The lower front of a parts feeder has to open for belt changes and for sweeping out, while the feeder stays bolted to its table. From the feeder's middle and the tops of its feet, the fixed floor ends 197 mm forward, the feet reach to 210 mm, and the closing face belongs at 213.5 mm. End panels, flush at 446 mm left and right, offer M4 threads at 436 mm, 22 and 130 mm up. An upper cover hangs in front from 61 mm up and needs five M4 fixing points at 71 mm, at 0, ±152 and ±304 mm along. It carries no load beyond handling, is used indoors, and 100 are made a year.

It must come away without loosening the feet, so nothing fixes it to the floor. A flange 15.5 mm wide turns inward at the bottom and lies 12 mm deep on the feet, leaving a 1 mm seam to the fixed floor. The upper cover overlaps it in front and is lifted off first; then, with its screws out, the whole piece draws straight forward.

It is 1.5 mm stainless, laser cut, bent once and brushed. The flange also stiffens the 892 mm length. The face is 80 mm high and runs 19 mm up behind the cover, so no gap shows. Ears 20 mm wide rise to 140 mm at both ends for the upper screws of the end panels.

Five 5.4 mm holes take press-in M4 nuts for the cover, because 1.5 mm of sheet is too thin for a lasting thread. Edges are broken 0.25 mm for the hands that lift it out.

The part in OpenSCAD (millimetres):

```openscad
/* Pan front. Its flange lies on the feet. It comes off to change the belt and to sweep the pan out.
   Forward is +Y, and z = 0 is the table under the feet, 20 below their tops. */

$fn = 96;
eps = 0.01;

M4_CLEAR = 4.5;
M4_CLINCH_HOLE = 5.4;
SHEET = 1.5;
BEND_R = 1.5;
SHEET_BREAK = 0.25;
FEEDER_W = 430;
FOOT = [64, 70, 20];
BAND_SCREWS = [for (k = [-2:2]) 152 * k];
BAND_SCREW_Z = 91;
CORNER_X = 436;
CORNER_ZS = [42, 150];
PAN_L = 892;
PAN_TOP = 100;
PAN_EAR = 20;
PAN_EAR_TOP = 160;
PAN_SEAM = [198, 1];  // in the floor, where the pan's front comes off: distance from the middle and gap
PAN_Z = FOOT[2];
PAN_Y = FEEDER_W / 2 - SHEET;

edge = SHEET_BREAK;
floor_y = PAN_SEAM[0];

// The bend's axis
bend_y = PAN_Y - SHEET - BEND_R;
bend_z = PAN_Z + SHEET + BEND_R;

// Holes through the upright sheet, at [x, z]
module drill(points, d) {
    for (p = points)
        translate([p[0], PAN_Y + eps, p[1]])
            rotate([90, 0, 0])
                cylinder(d = d, h = SHEET + 2 * eps);
}

// A flat piece of sheet, its edges broken at both ends in x and at the high end in y
module plate(xs, ys) {
    w = xs[1] - xs[0];
    h = ys[1] - ys[0];
    hull() {
        translate([xs[0], ys[0], edge])
            cube([w, h, SHEET - 2 * edge]);
        translate([xs[0] + edge, ys[0], 0])
            cube([w - 2 * edge, h - edge, SHEET]);
    }
}

// The quarter turn between floor and wall, its edges broken at both ends
module bend() {
    translate([0, bend_y, bend_z])
        rotate([0, 90, 0])
            rotate_extrude(angle = 90)
                hull() {
                    translate([BEND_R + edge, -PAN_L / 2])
                        square([SHEET - 2 * edge, PAN_L]);
                    translate([BEND_R, -PAN_L / 2 + edge])
                        square([SHEET, PAN_L - 2 * edge]);
                }
}

module flange() {
    translate([0, bend_y, PAN_Z])
        mirror([0, 1, 0])
            plate([-PAN_L / 2, PAN_L / 2], [0, bend_y - floor_y]);
}

module wall() {
    translate([0, PAN_Y, 0])
        rotate([90, 0, 0]) {
            plate([-PAN_L / 2, PAN_L / 2], [bend_z, PAN_TOP]);
            // The ears run down into the wall
            for (x = [-PAN_L / 2, PAN_L / 2 - PAN_EAR])
                plate([x, x + PAN_EAR], [PAN_TOP - PAN_EAR, PAN_EAR_TOP]);
        }
}

difference() {
    union() {
        flange();
        bend();
        wall();
    }
    drill([for (x = BAND_SCREWS) [x, BAND_SCREW_Z]], M4_CLINCH_HOLE);
    drill([for (x = [-CORNER_X, CORNER_X], z = CORNER_ZS) [x, z]], M4_CLEAR);
}
```
